Two 32010 X taper roller bearings stand back to back on a milling spindle. This part keeps their inner rings apart and so sets their preload.

- Spindle journal: 50.015 mm in diameter.
- The inner rings' facing ends are 58 mm across and 50 mm apart; the roller cages turn just outside them.
- The outer rings are held apart by a separate 50 mm spacer.
- A locknut clamps the inner rings together over this part.
- Preload: 1 to 1.5 kN. It is reached when this part is 0.007 to 0.010 mm shorter than the length that gives no play, gauged for each pair of bearings.
- Speed 650 rpm, packed with grease.
- One machine takes one; 20 machines are built a year.

Length is everything here: three microns cover the whole allowed band of preload. No stock length can meet that, because each pair of bearings differs. So the part is turned from C45 tube to 51 mm, 1 mm over the nominal length in the model. It needs that stock: by the bearings' normal width tolerances each inner ring may end up to 0.32 mm short of its outer ring's face, and with the press fit on the journal a pair can call for about 50.7 mm. Its two faces are ground parallel, and it is first fitted as its own gauge, with the inner rings pressed on their spindle, the outer rings clamped over their spacer and the locknut at its final torque. The end play measured there, plus 0.007 to 0.010 mm, is then ground off. A length gauged with the nut loose would be wrong, since each 10 kN of its grip shortens this part by 0.005 mm.

The bore is 50.1, which slides over the journal without steering the rings. The outside is 56, inside the 58 mm ring ends, so the cages run clear. That leaves a wall of 2.95 mm. Grinding can take up to 0.5 mm off each end and the chamfers with it, so these are cut again to 0.5 mm and the faces stoned free of burrs. Each face is then still a ring almost 2 mm wide, enough to sit square.

The steel needs no hardening, since nothing rubs on it, and no plating, which would spoil the ground faces; the bearing grease protects it.

The model, in CadQuery:

```python
"""Inner spacer."""

import cadquery as cq

LEAD_IN = 0.5

NOSE_BEARING = (50, 80, 20)
SPACER_L = 50
SPACER_D, SPACER_BORE = 56, NOSE_BEARING[0] + 0.1  # the inner spacer clears the cages of the 32010 X, and is ground to the length that preloads them

result = (
    cq.Workplane("XY")
    .circle(SPACER_D / 2)
    .circle(SPACER_BORE / 2)
    .extrude(SPACER_L)
    .edges("%CIRCLE")
    .chamfer(LEAD_IN)
)
```
